- Fixed half of a hand slide that trims a welding torch; two in each machine, 60 a year.
- Datum: mounting face (x = 0), one end (z = 0), mid-plane (y = 0).
- Mounting: four M10 threads in a 60 mm square, its centre 62.5 mm from one end on one slide and at mid-length on the other. The screws go in from the front.
- Two hardwearing steel ways, 20 wide and 15 thick, face each other 90 mm apart, centred at x = 20. One must be adjustable by 1 mm, and both must lock.
- The runner between them is 155 mm long and travels 210. Its back passes at x = 11, and what it carries at x = 44.
- End caps locate a screw at x = 27, y = 0.
- Load: 690 N, 407 mm ahead of the mounting face.
- The slide hangs at the end of a long boom, so its own mass counts. Flux dust.

Mass at the boom's end decides the material. In 6061 aluminium the body weighs 2.8 kg; in steel it would be 8.3. The separate steel ways take the wear, so aluminium is good enough.

It is milled from plate, 365 long for runner plus travel, 154 wide and 42 deep, which keeps 2 mm clear of what the runner carries. Both grooves are cut in one set-up, so they are parallel. One is 1 mm deeper, and six M6 screws through the 16 mm wall behind it set that way to the runner. Four more M6 screws from the front lock both ways.

The floor is 10 mm, 1 mm clear of the runner. Its M10 screws are countersunk and sit 0.5 mm below the surface. Twelve holes on a 60 mm grid suit either mounting position, so one body serves both slides. Each end has two M6 threads for its cap.

The model, in OpenSCAD:

```openscad
// Slide body.

$fn = 96;

CLEAR_M10 = 11;
HEAD_SUNK = 0.5;  // of a countersunk screw, under the floor that the runner passes over
SLIDE_GRID = 60;
SLIDE_L = 365;
SLIDE_W = 154;
SLIDE_T = 42;
SLIDE_BACK = 10;
SLIDE_MOUTH = 90;
SCREW_AXIS = 27;
WAY_W = 20;
WAY_T = 15;
GIB_TAKE_UP = 1;
WAY_X = SLIDE_BACK + WAY_W / 2;
SLIDE_ROWS = [for (k = [0:5]) SLIDE_L / 2 + SLIDE_GRID * (k - 2.5)];
SLIDE_CAP_SCREWS = [for (s = [-1, 1]) [SCREW_AXIS, s * 68]];
WAY_LOCKS = [for (s = [-1, 1], z = [110, 340]) [s * 54, z]];

// Where the two grooves for the ways end; behind the gib there is room to set it.
WAY_BACKS = [-SLIDE_MOUTH / 2 - WAY_T - GIB_TAKE_UP, SLIDE_MOUTH / 2 + WAY_T];

grid = [for (s = [-1, 1], z = SLIDE_ROWS) [s * SLIDE_GRID / 2, z]];
eps = 0.01;

// The seat of an ISO 10642 head, its face at z = 0.
module countersink(d, sunk = 0) {
    depth = 0.62 * d + sunk;
    r = 1.12 * d + sunk;
    rotate_extrude()
        polygon([[0, -depth], [d / 2, -depth], [r, 0], [r, eps], [0, eps]]);
}

difference() {
    translate([0, -SLIDE_W / 2, 0])
        cube([SLIDE_T, SLIDE_W, SLIDE_L]);

    // mouth
    translate([SLIDE_BACK, -SLIDE_MOUTH / 2, -eps])
        cube([SLIDE_T - SLIDE_BACK + eps, SLIDE_MOUTH, SLIDE_L + 2 * eps]);

    // grooves for the ways
    translate([SLIDE_BACK, WAY_BACKS[0], -eps])
        cube([WAY_W + 0.05, WAY_BACKS[1] - WAY_BACKS[0], SLIDE_L + 2 * eps]);

    // gib screws
    for (z = SLIDE_ROWS)
        translate([WAY_X, -SLIDE_W / 2 - eps, z])
            rotate([-90, 0, 0])
                cylinder(d = 6, h = WAY_BACKS[0] + SLIDE_W / 2 + 2 * eps);

    // countersunk screws through the back
    for (p = grid) {
        translate([-eps, p[0], p[1]])
            rotate([0, 90, 0])
                cylinder(d = CLEAR_M10, h = SLIDE_BACK + 2 * eps);
        translate([SLIDE_BACK, p[0], p[1]])
            rotate([0, 90, 0])
                countersink(10, sunk = HEAD_SUNK);
    }

    // cap screws in both ends
    for (p = SLIDE_CAP_SCREWS, z = [-eps, SLIDE_L - 18])
        translate([p[0], p[1], z])
            cylinder(d = 6, h = 18 + eps);

    // way locks
    for (p = WAY_LOCKS)
        translate([SLIDE_T - 14, p[0], p[1]])
            rotate([0, 90, 0])
                cylinder(d = 6, h = 14 + eps);
}
```
